- Removable side panel that gives access to the lift in a palletizing robot's cabinet.
- Datum: lift axis x = y = 0, floor z = 0. The panel's outer face is at y = -200, level with its neighbours.
- The covers before and behind it end at x = ±103. Roof level is z = 1050.
- Below: a deck at z = 130, with M4 threads at x = ±55, y = -212.
- Above: a rim with its top at z = 1048.5, from y = -152 to -176, with M4 nuts at x = -55 and 45, y = -166.
- The neighbouring roofs each send out a tongue at roof level, from y = -152 to -161, as far as x = ±88. The tongues locate the panel.
- It must come off sideways while both neighbours stay in place.
- 150 a year; it carries no load but a leaning hand.

To come off sideways, the panel may hook behind nothing. It is a tall Z in 1.5 mm DC01 with four bends: a foot turned outward onto the deck, a top turned inward onto the rim, and a return turned inward along each long edge. Four M4 screws, all driven from above, hold it.

It is 204 mm wide, which leaves 1 mm to each neighbour. The top reaches in to y = -152, the rim's inner edge, and covers the rim.

Both inner corners of the top are notched for the neighbours' tongues, with 1 mm of play. The notches are open toward the lift, so the panel slides off outward but can't be pushed in too far. The bends at top and foot stiffen only the two ends of the tall wall. With plain long edges it is too weak for a leaning hand: 100 N at mid-height bends a strip 204 mm wide, 1.5 thick and 920 long, clamped at both ends, in by some 34 mm. So each long edge has a return bent inward to y = -185, 15 mm deep, that ends 5 mm short of the bends at top and foot. A relief 1.5 mm wide at each end of a return keeps the sheet from tearing there. Under the same hand the wall gives some 4 mm: 2.9 over its height, even if its ends are taken as hinged, and 1.1 where the sheet dents between the returns. The returns stay clear of the rim and slide out with the panel. The sheet is laser-cut and its long edges are brushed before bending.

CAD program (CadQuery, mm):

```python
"""Near panel."""

import cadquery as cq

DECK_Z = 130
SHEET, BEND_R, SKIRT = 1.5, 1.5, 20
CAB_TOP = 1050
CAB_HALF = 200
SEAM_X = 103
SEAM_GAP = 1
RETURN_Y, RETURN_END = 185, 5  # how far in the long edges' returns reach, and how far short of the bends at top and foot they end
WELL_HALF = 152
TONGUE_X, TONGUE_Y = SEAM_X - 15, WELL_HALF + 9  # front and rear roof locate the middle panels by a tongue on each side of the well
ROOF_BOLT_Y, ROOF_BOLT_X = 166, (-55, 45)
SKIRT_BOLT_X = (-55, 55)
SKIRT_BOLT_Y = CAB_HALF + 12
CLEARANCE = {2: 2.4, 2.5: 2.9, 3: 3.4, 4: 4.5, 5: 5.5, 6: 6.6, 8: 9, 10: 11, 12: 13.5}


def round_bends(body, outer, inner):
    """Round the two bends of a sheet, given the midpoints of their outer and inner edges."""
    for (a, b), radius in ((outer, BEND_R + SHEET), (inner, BEND_R)):
        body = body.edges(cq.NearestToPointSelector(a) + cq.NearestToPointSelector(b)).fillet(radius)
    return body


def block(x0, x1, y0, y1, z0, z1):
    return cq.Workplane("XY", origin=((x0 + x1) / 2, (y0 + y1) / 2, (z0 + z1) / 2)).box(
        abs(x1 - x0), abs(y1 - y0), abs(z1 - z0)
    )


def pins(places, d, z):
    """Cylinders through a sheet whose underside is at z."""
    return cq.Workplane("XY", origin=(0, 0, z)).pushPoints(places).circle(d / 2).extrude(SHEET)


x, y = SEAM_X - SEAM_GAP, CAB_HALF - SHEET
foot, top = DECK_Z + SHEET, CAB_TOP - SHEET

panel = (
    cq.Workplane("YZ", origin=(-x, 0, 0))
    .polyline([
        (-CAB_HALF - SKIRT, DECK_Z), (-y, DECK_Z), (-y, top), (-WELL_HALF, top),
        (-WELL_HALF, CAB_TOP), (-CAB_HALF, CAB_TOP), (-CAB_HALF, foot), (-CAB_HALF - SKIRT, foot),
    ])
    .close()
    .extrude(2 * x)
)
panel = round_bends(
    panel,
    outer=[(0, -y, DECK_Z), (0, -CAB_HALF, CAB_TOP)],
    inner=[(0, -CAB_HALF, foot), (0, -y, top)],
)

for end in (-1, 1):
    panel = panel.cut(block(end * (TONGUE_X - SEAM_GAP), end * SEAM_X, -WELL_HALF, -(TONGUE_Y + SEAM_GAP), top, CAB_TOP))

bend = BEND_R + SHEET
low, high = DECK_Z + bend + RETURN_END, CAB_TOP - bend - RETURN_END
for end in (-1, 1):  # room for the returns' bends, with a relief above and below
    panel = panel.cut(block(end * (x - bend - SHEET), end * SEAM_X, -y, -CAB_HALF, low - SHEET, high + SHEET))

# they stiffen the wall against a leaning hand
returns = (
    cq.Workplane("XY", origin=(0, 0, low))
    .polyline([
        (-x, -RETURN_Y), (-x, -CAB_HALF), (x, -CAB_HALF), (x, -RETURN_Y),
        (x - SHEET, -RETURN_Y), (x - SHEET, -y), (-x + SHEET, -y), (-x + SHEET, -RETURN_Y),
    ])
    .close()
    .extrude(high - low)
)
middle = (low + high) / 2
returns = round_bends(
    returns,
    outer=[(-x, -CAB_HALF, middle), (x, -CAB_HALF, middle)],
    inner=[(-x + SHEET, -y, middle), (x - SHEET, -y, middle)],
)
panel = panel.union(returns)

panel = panel.cut(pins([(px, -SKIRT_BOLT_Y) for px in SKIRT_BOLT_X], CLEARANCE[4], DECK_Z))
panel = panel.cut(pins([(px, -ROOF_BOLT_Y) for px in ROOF_BOLT_X], CLEARANCE[4], top))

result = panel
```
